This is the right-hand outer shell of a three-pole, 400 V miniature circuit breaker, 300,000 a year: it lies flat while one pole's parts are laid in, a cover then meets it at the middle of the 18 mm wide pole, and six 2.2 mm tube rivets pass through. From the rail's front face (depth) and the case's bottom (height), it holds 2 × 14 mm pivot pins at (46, 49) and (60.5, 33), M5 clamp screws at heights 8.3 and 81.7, 8 mm wires at depth 19.5, a 15 mm wide arc stack at (15.4, 27.3) with a live runner behind it at depth 3, and a flag at (62, 46.3), visible across the middle plane. The case is 90 mm high with a nose for a 46 mm cut-out; a TH35 rail's upper lip, ending at height 62.5, pulls with 35 N (50 N handle push × 73/105).

The shell has to be an open tray during assembly and an insulating wall afterwards. Injection moulding in flame-retardant PA6-GF30 gives both in one piece at this volume. Ribs rising from the floor bed the parts, with 0.6° draft on walls over 3 mm.

The 15 mm stack leaves 1.5 mm a side in the 18 mm pole, so the floor is 1.3 mm thick and leaves 0.2 mm of play. The pivot pins stand in blind holes with 1.2 mm of plastic behind them. Tubes round the rivets reach 4.5 mm into the cover; they locate it and lengthen the path from live parts to metal. A 1 mm barrier between runner and rail laps the cover by the same amount, because a plain seam there would face the live runner.

Above height 42.5 the front wall spans the whole pole. Split at the middle, it would cut the flag's window in two. A hook reaches down to height 61 behind the rail's lip.

CAD program (CadQuery, mm):

```python
"""End base."""

import math
import cadquery as cq

MODULE = 18
HEIGHT = 90
BACK, SHOULDER, NOSE_STEP, FRONT = -5.4, 44, 57, 64
NOSE_LOW, FACE_LOW = 22.5, 23
LABEL_LOW = 42.5  # from here up, the base's front wall spans the whole pole
RAIL_LOW, RAIL_HIGH, RAIL_SLOT = 27.3, 62.7, 1.3  # EN 60715 hat rail TH35
WALL, DRAFT, PLAY = 1.3, 0.6, 0.1
SIDE = MODULE / 2
FLOOR = SIDE - WALL
CHEEK_R, CHEEK_Z, INNER_CHEEK_R, LOCK_ANGLE = 9.5, 5.8, 8, 29
WINDOW_AT, WINDOW = (46.3, -1.7), (2.5, 4.8)
PANE_X, PANE_T, PANE_W, PANE_LOW = 62.5, 0.5, 5, -6.7
RIVETS = {(4.5, 10.5): 5.5, (4.5, 79.5): 5.5, (40.5, 15.7): 5, (40.5, 74.3): 5, (51.2, 26.5): 6, (59, 57.3): 6.2}  # place: well
PORTS = {(10.6, 56.6): 9, (5.5, 16.2): 5}  # wells for the fixings of accessories
DIMPLES, NOSE_R = {(59, 44.5): 2, (59, 51): 2}, 0.8
RIVET_D = 2.2
WELL = 1.2
LAP = 4.5  # the base reaches this far into the cover round the rivets, before the rail and under the nose
SCREEN_Z = 6.1  # and this far between splitter stack and lower terminal
GRIP_X, GRIP_Y, TONGUE_X, MOUTH_X, MOUTH_W = 37.5, 87.6, 30, 15.4, 8.4
WING_X = (24.5, 36)  # the grip's wings
SHUTTER_X, SHUTTER_Y, SHUTTER_T, SHUTTER_Z = 5.1, 86.2, 1, 6.1
CATCH_TRAVEL = 2.4
CATCH_Z = 7.6
CATCH_NOTCH = (7, 22.4)
CATCH_SEAT = 10.4
CATCH_EYE = 11.6
HANDLE_AT, DRUM_R, DRUM_W = (60.5, 33), 6.5, 8.4
PIVOT = (46, 49)
PIVOT_D = 2
PIVOT_L = 14
BOSS_D = 4.4
PIVOT_Z, END_PLAY = -7.4, 0.4  # the holes take a pin that is 0.5 over its length (ISO 2338)
ROCKER_LOW = -5
RUNNING, CRUSH, RIB_D = 0.15, 0.2, 0.6
SCREW_Y = 81.7
SCREW_TIP = 24.6
SCREW_L = 13.4
THREAD = 5
PLATE_X, SHELF_Y, LEG_Y = SCREW_TIP - 0.6, 74.2, 15.6
RUNNER_X, RUNNER_Y, RUNNER_T = 3, (20, 41), 0.8  # the runner's straight leg
CAGE_TRAVEL = 8
CAGE_NOTCH = (17, 19)
NECK_X = 18.3
SHELF_SLOT = 1.04
SET_SCREW_X = 10.2
SLIDE_END = 70.8
SLIDE_TRAVEL = 3.2
NUT_Y = 73.3
LINER_PEGS, LINER_Z, LINER_T = [(11, 41), (23, 49)], 4.1, 1.5


def lean(start, end):
    """How far a wall leans in from start to end. Moulded walls over 3 mm get draft."""
    height = abs(end - start)
    return height * math.tan(math.radians(DRAFT)) if height > 3 else 0


def prism(start, end, points):
    """A solid over a polygon with sharp corners, its walls leaning in toward end."""
    near = [cq.Vector(x, y, start) for x, y in points]
    if sum(a.cross(b).z for a, b in zip(near, near[1:] + near[:1])) < 0:
        near.reverse()
    sides = [(b - a).normalized() for a, b in zip(near, near[1:] + near[:1])]
    inward = [cq.Vector(-d.y, d.x, 0) for d in sides]
    far = []
    for i, corner in enumerate(near):
        m, n = inward[i - 1], inward[i]
        far.append(corner + (m + n) * (lean(start, end) / (1 + m.dot(n))) + cq.Vector(0, 0, end - start))
    loops = [near, far] + [[near[i - 1], near[i], far[i], far[i - 1]] for i in range(len(near))]
    faces = [cq.Face.makeFromWires(cq.Wire.makePolygon(loop, close=True)) for loop in loops]
    return cq.Solid.makeSolid(cq.Shell.makeShell(faces))


def outline(start, end, *points):
    return cq.Workplane(obj=prism(start, end, points))


def rects(start, end, *boxes):
    return cq.Workplane().newObject(
        [prism(start, end, [(x0, y0), (x1, y0), (x1, y1), (x0, y1)]) for x0, y0, x1, y1 in boxes])


def both_ends(start, end, *boxes):
    """Rectangles at the upper terminal, and the same at the lower one."""
    return rects(start, end, *boxes, *[(x0, HEIGHT - y1, x1, HEIGHT - y0) for x0, y0, x1, y1 in boxes])


def discs(start, end, d, *places):
    height, slope = abs(end - start), lean(start, end)
    up = cq.Vector(0, 0, 1 if end > start else -1)
    solids = []
    for x, y in places:
        at = cq.Vector(x, y, start)
        if slope:
            solids.append(cq.Solid.makeCone(d / 2, d / 2 - slope, height, at, up))
        else:
            solids.append(cq.Solid.makeCylinder(d / 2, height, at, up))
    return cq.Workplane().newObject(solids)


def lock_notches(start, end, radius, width, height):
    return (cq.Workplane(origin=(*HANDLE_AT, start))
            .polarArray(radius, -LOCK_ANGLE, 2 * LOCK_ANGLE, 2)
            .rect(width, height).extrude(end - start))


# The outer form
lower_front = [(GRIP_X, 0), (GRIP_X, HEIGHT - GRIP_Y), (SHOULDER, HEIGHT - GRIP_Y), (SHOULDER, 18.2), (43, 19),
               (43, NOSE_LOW), (NOSE_STEP, NOSE_LOW), (NOSE_STEP, FACE_LOW), (FRONT, FACE_LOW)]
body = (
    outline(0, -SIDE, (BACK, 0), *lower_front, *[(x, HEIGHT - y) for x, y in lower_front[::-1]], (-1.5, HEIGHT),
            (-4.5, 71), (-4.5, 64), (-3.2, RAIL_HIGH), (0, RAIL_HIGH), (0, RAIL_LOW), (-2.5, RAIL_LOW), (BACK, 23.5))
    .union(discs(0, -SIDE, 2 * CHEEK_R, HANDLE_AT))
    .faces("<Z").edges().chamfer(0.25)
)
# fixed hook behind the rail's upper lip
body = body.union(outline(0, -5, (-RAIL_SLOT, 63), (-RAIL_SLOT, 61.6), (-1.8, 61), (-3, 61), (-3, 63)))
for at, d in (RIVETS | PORTS | DIMPLES).items():
    body = body.cut(discs(-SIDE, -SIDE + 0.4, d, at))
body = (
    body
    .cut(discs(-SIDE, -SIDE + WELL, 4.2, *RIVETS, *PORTS))
    .cut(discs(-SIDE, -SIDE + WELL, 2.6, (61.6, 64.6)))
    .cut(lock_notches(-SIDE, -SIDE + WELL, CHEEK_R, 2.8, 3))  # notches for a handle lock
)

# The cheek steps down toward the handle
drum_z = -(DRUM_W / 2 + 0.2)
body = (
    body
    .cut(rects(0, -CHEEK_Z, (FRONT, FACE_LOW, 71, 43)))
    .union(discs(-CHEEK_Z, drum_z, 2 * INNER_CHEEK_R, HANDLE_AT)
           .cut(lock_notches(-CHEEK_Z, drum_z, INNER_CHEEK_R, 0.8, 1.5)))
)

# The inside
lower = [(3.8, WALL), (3.8, 3.6), (41.7, 3.6), (41.7, 23.8), (56, 23.8), (56, 24.3), (FRONT - WALL, 24.3)]
body = (
    body
    .cut(outline(0, -FLOOR, (WALL, WALL), *lower, *[(x, HEIGHT - y) for x, y in lower[::-1]], (-0.4, HEIGHT - WALL),
                 (-3.2, 71), (-3.2, 64.5), (WALL, 64.5)))
    .cut(discs(0, -FLOOR, 12.6, HANDLE_AT))
    # terminal pockets, stops on both sides of the screws' heads, vent baffle and rivet tubes
    .union(both_ends(-FLOOR, 0, (12, 75.8, 13.2, 86.6), (3.8, 85, 13, 86.6), (12.5, 75.8, 40, 77),
                     (36.85, 76.8, SCREW_TIP + SCREW_L - 0.05, 86.6), (40.7, 76.8, 42, 78.8), (40.7, 84.6, 42, 86.6)))
    .union(rects(-FLOOR, 0, (7, 9.9, 9.6, 11.1), (0.5, 8.5, 3, 12.2), (0.5, 14.7, 4.5, 18.7), (6.1, 80, 7.4, 85.5)))
    .union(discs(-FLOOR, 0, 6.1, *RIVETS, *PORTS))
    # beds of the cages
    .union(both_ends(-FLOOR, -7, (12.5, 81.1, 37.5, 82.3)))
    # screens the lower terminal from the arc's gas, and cradles the bobbin
    .union(outline(-FLOOR, SCREEN_Z, (19.3, 14), (23, 17.7), (27.5, 17.7), (30.6, 20.8), (30.6, 22.9), (31.8, 22.9),
                   (31.8, 20.2), (28, 16.4), (23.5, 16.4), (21.1, 14)))
    # bed of the splitter stack
    .union(rects(-FLOOR, -6.15, (14, 18.2, 21, 19.4), (7, 35.1, 23, 36.3), (0.5, 26, 3.3, 27.2)))
    # bed of the yoke
    .union(rects(-FLOOR, -6.1, (27.5, 22, 28.8, 32), (28, 22, 32, 24), (27, 41.1, 41.4, 42.1)))
    # seats of yoke, runner and terminal plates
    .union(rects(-FLOOR, -3.2, (26.2, 38, 27.4, 43.3), (26.2, 42.1, 30.5, 43.3), (40.5, 41.2, 41.7, 43.3),
                 (39.5, 42.1, 41.7, 43.3), (0.5, 35.1, 4.4, 38), (0.5, 18, 3.3, 19.9), (28.5, 14, 29.7, LEG_Y - 0.7)))
    # grips the upper terminal, so that a pull on the cable can't tilt the bimetal
    .union(rects(-FLOOR, -1.5, (NECK_X, 72.2, 25.9, SHELF_Y - SHELF_SLOT / 2), (SCREW_TIP, 72.2, 25.9, 76),
                 *[(x, SHELF_Y + SHELF_SLOT / 2, x + 1.4, 76) for x in (NECK_X, 21)]))
)

# Stepped pegs for the liner, each with three crush ribs
peg_z = -(LINER_Z + LINER_T)
body = (
    body
    .union(discs(-FLOOR, peg_z, 3.2, *LINER_PEGS))
    .union(discs(peg_z, -LINER_Z, 2 - PLAY, *LINER_PEGS))
)
for x, y in LINER_PEGS:
    ribs = (cq.Workplane(origin=(x, y, peg_z))
            .polarArray((2 + CRUSH - RIB_D) / 2, 0, 360, 3)
            .circle(RIB_D / 2).extrude(LINER_T))
    body = body.union(ribs)

# Bosses of the pivot pins
body = (
    body
    .union(discs(-FLOOR, ROCKER_LOW - PLAY, BOSS_D, PIVOT))
    .union(discs(-FLOOR, -(DRUM_W / 2 + RUNNING), 4, HANDLE_AT))
    .cut(cq.Workplane(origin=(0, 0, PIVOT_Z - END_PLAY))
         .pushPoints([HANDLE_AT, PIVOT])
         .circle((PIVOT_D + 0.05) / 2).extrude(PIVOT_L + 2 * END_PLAY))
)

runner_half = RUNNER_T / 2 + PLAY
wing_end = CAGE_NOTCH[1] + CAGE_TRAVEL + 0.2
body = (
    body
    # slots for runner and terminal plates
    .cut(rects(0, -4.1, (RUNNER_X - runner_half, RUNNER_Y[0], RUNNER_X + runner_half, RUNNER_Y[1])))
    .cut(both_ends(0, -4.1, (PLATE_X - 0.7, 75, PLATE_X + 0.7, 78)))
    # the slot's ends stop the handle
    .cut(discs(0, drum_z, 2 * DRUM_R + 0.6, HANDLE_AT))
    # mouths for 35 mm2 wire (EN 60999) or comb pins, recesses in the shoulders
    .cut(both_ends(0, -MOUTH_W / 2, (MOUTH_X, 86, WING_X[0], 91), (MOUTH_X, 88, TONGUE_X, 91), (42.9, 67.6, 45, 73.4),
                   (8.2, 87, 13.7, 91)))  # the rear mouths are blind, without a second clamp
    # shallow field round the mouths
    .cut(both_ends(0, -5.2, (7, 89.7, 30.5, 91)))
    # channels of the shutters, pockets of the grips' wings
    .cut(both_ends(0, -(SHUTTER_Z + RUNNING),
                   (SHUTTER_X - 0.2, SHUTTER_Y - RUNNING, wing_end, SHUTTER_Y + SHUTTER_T + 0.25),
                   (WING_X[0] - RUNNING, 87, wing_end, 88.85), (WING_X[0], GRIP_Y, WING_X[1] + RUNNING, 88.85)))
    .cut(both_ends(0, -2.9, (29, GRIP_Y, 38, 91)))
    # channel of the rail catch
    .cut(rects(0, -CATCH_Z, (-4.3, -1, 0.15 - RAIL_SLOT, 28)))
    # the vent's outlet, and a screwdriver's way to the catch beside the cable
    .cut(outline(0, -CATCH_EYE / 2, (-2, -1), (7, -1), (3.6, 2.4), (3.6, 5), (-2, 5)))
)
for start, d in (36, THREAD + 0.4), (40, 7.4):
    body = body.cut(cq.Workplane("YZ", origin=(start, 0, 0))
                    .pushPoints([(SCREW_Y, 0), (HEIGHT - SCREW_Y, 0)])
                    .circle(d / 2).extrude(45 - start))
body = (
    body
    # notch for a terminal seal
    .cut(cq.Workplane("YZ", origin=(42.8, 0, 0)).center(SCREW_Y, -SIDE).slot2D(4, 2.4, 90).extrude(2.2))
    # nick in the seam under each grip
    .cut(both_ends(0, -0.4, (43, 87, 45, 88)))
)

# Holds the calibration nut behind the upper terminal
body = (
    body
    .union(rects(-FLOOR, 0, (5.5, 75.8, 13, 77), (6.1, 72.1, 13.5, NUT_Y - PLAY), (6.1, 72.1, 7.35, 76),
                 (13.05, 72.7, 14.2, 76)))
    .cut(cq.Workplane("XZ", origin=(0, 71, 0)).center(SET_SCREW_X, 0).circle(3.4 / 2).extrude(71 - SHUTTER_Y))
    .union(rects(-FLOOR, -3.3, (SET_SCREW_X - 0.6, 73, SET_SCREW_X + 0.6, 76)))
)

# The wall behind the label
top = HEIGHT - FACE_LOW
body = body.union(rects(0, SIDE - 0.2, (FRONT - WALL, LABEL_LOW, FRONT, top), (NOSE_STEP, top - WALL, FRONT, top)))
for s in (-1, 1):  # rounds the nose's upper edge
    x, y, r = FRONT - NOSE_R, top - NOSE_R, NOSE_R + 0.025
    nose = cq.Solid.makeCone(r, r + lean(0, SIDE), SIDE, cq.Vector(x, y, s * SIDE), cq.Vector(0, 0, -s))
    body = body.cut(rects(s * SIDE, 0, (x, y, FRONT + 1, top + 1)).cut(cq.Workplane(obj=nose)))

pane_y, pane_half = WINDOW_AT[0], PANE_W / 2 + 2 * PLAY
body = (
    body
    .cut(cq.Workplane("YZ", origin=(FRONT - 2, 0, 0)).center(*WINDOW_AT).rect(*WINDOW).extrude(3))
    # foot and rebate for the pane
    .union(rects(-FLOOR, -5.2, (61.3, 42.6, 63.3, 50)))
    .cut(rects(SIDE, PANE_LOW,
               (PANE_X - 2 * PLAY, pane_y - pane_half, PANE_X + PANE_T + 2 * PLAY, pane_y + pane_half)))
    # web and pad behind the nose's corner
    .union(rects(-FLOOR, 0, (60, 55.3, 63.3, 59.3)))
    .union(rects(-FLOOR, -6.6, (59.3, 62.3, 63.3, 66.3)))
    # the rail catch's stop, and the seat of its spring
    .union(rects(-CATCH_Z, -1.6, (-4.6, CATCH_NOTCH[0], -0.8, CATCH_SEAT)))
    .union(rects(-CATCH_Z, -4.5, (-4.6, 18.8, -0.8, CATCH_NOTCH[1] - CATCH_TRAVEL), (-4.6, 13, -0.8, 14.2)))
    # the rocker's stop and the seat of its spring
    .union(rects(-FLOOR, -2.5, (51.2, 28.5, 52.8, 38.65), (49, 63.3, 50.2, 66.3), (54.8, 63.3, 56, 66.3)))
    # guides of the trip slide, peg of the handle spring
    .union(rects(-FLOOR, -5.8, (30.4, 46, 31.6, 69), (35.7, 57.5, 36.9, 69), (52, 63.3, 53, 66.3),
                 (33, SLIDE_END + SLIDE_TRAVEL, 34.2, 76)))
    .union(discs(-FLOOR, -5.8, 2, (HANDLE_AT[0] - 4, HANDLE_AT[1] - 3.7)))
    # feet of the barriers between arc runner and rail, and between coil and shoulder
    .union(rects(-FLOOR, 0, (0.5, 20.1, 2.55, 48.1), (40.5, 17.5, 42, 25), (40.5, 23, 50.5, 25),
                 (40.2, 21.7, 41, 22.9)))
    # spigots and barriers locate the cover and lengthen the creepage
    .union(discs(0, LAP, 4.1, *RIVETS, *PORTS))
    .union(rects(0, LAP, (1.45, 20.2, 2.45, 48), (40.6, 18.9, 41.6, 24.9), (40.6, 23.9, 48.3, 24.9)))
    .cut(discs(LAP, -SIDE, RIVET_D + 0.35, *RIVETS, *PORTS))
)

result = body
```
